We need the bar that stops a headboard swaying sideways between its two posts. Datum: the middle of the bed and the flat back of the lowest headboard board. The posts' inner faces are at ±720 mm, and their fronts are level with the board's back. The board takes M8 bolts from behind at ±228 and ±685 mm, all at one height.

A 4 mm steel tab is welded across each end of the bar and turns outwards behind the post, where it is bolted; keep 1 mm between tab and post. Sway puts 1,020 N on each tab, along the bar, 32 mm behind the board's back. The room is dry, and the bar is hidden behind the headboard. Yearly need: 20,000.

The length follows from the posts: 1,440 mm less two 4 mm tabs and two 1 mm gaps is 1,430 mm.

I use 20 x 20 x 1.5 mm tube in S235, which welds readily to the tabs. Its axis is 10 mm behind the board, so the tab's 1,020 N acts 22 mm off it and bends the tube with 22 Nm. At the end bolt holes, where the section is weakest, that is about 64 MPa, and the direct pull or push adds 13 MPa.

Four 9 mm holes run through both walls on the board's bolt positions. The outer pair sit 30 mm from the ends, so the tab's force enters the board close to the post.

The tube is sawn and jig drilled, and coated only after welding. The tabs close its ends.

The model, in FreeCAD:

```python
"""Brace. The origin is on the tube's axis, 10 mm behind the board's back; z points away from the board."""

import FreeCAD as App
import Part
from FreeCAD import Vector

HOLE = 9
TUBE_R = 3
WALL = 1.5
HEAVY = 4
POST_W = 60
POST_X = 750
BRACE_HOLES = (-685, -228, 228, 685)
BRACE = 20
BRACE_L = 2 * (POST_X - POST_W / 2 - HEAVY - 1)


def rounded_bar(width, height, start, end, radius):
    """Runs along x, centred on the axis, with its long edges rounded."""
    bar = Part.makeBox(end - start, width, height, Vector(start, -width / 2, -height / 2))
    long_edges = [e for e in bar.Edges if e.BoundBox.XLength > 1]
    return bar.makeFillet(radius, long_edges)


def tube(width, height, start, end, holes, wall=WALL):
    """Runs along x; holes go along z, through both walls."""
    outer = rounded_bar(width, height, start, end, TUBE_R)
    inner = rounded_bar(width - 2 * wall, height - 2 * wall, start, end, TUBE_R - wall)
    drills = [Part.makeCylinder(HOLE / 2, 2 * height, Vector(x, 0, -height)) for x in holes]
    return outer.cut(inner).cut(drills)


BRACE_TUBE = BRACE, BRACE, -BRACE_L / 2, BRACE_L / 2, BRACE_HOLES

result = tube(*BRACE_TUBE)
Part.show(result)
```
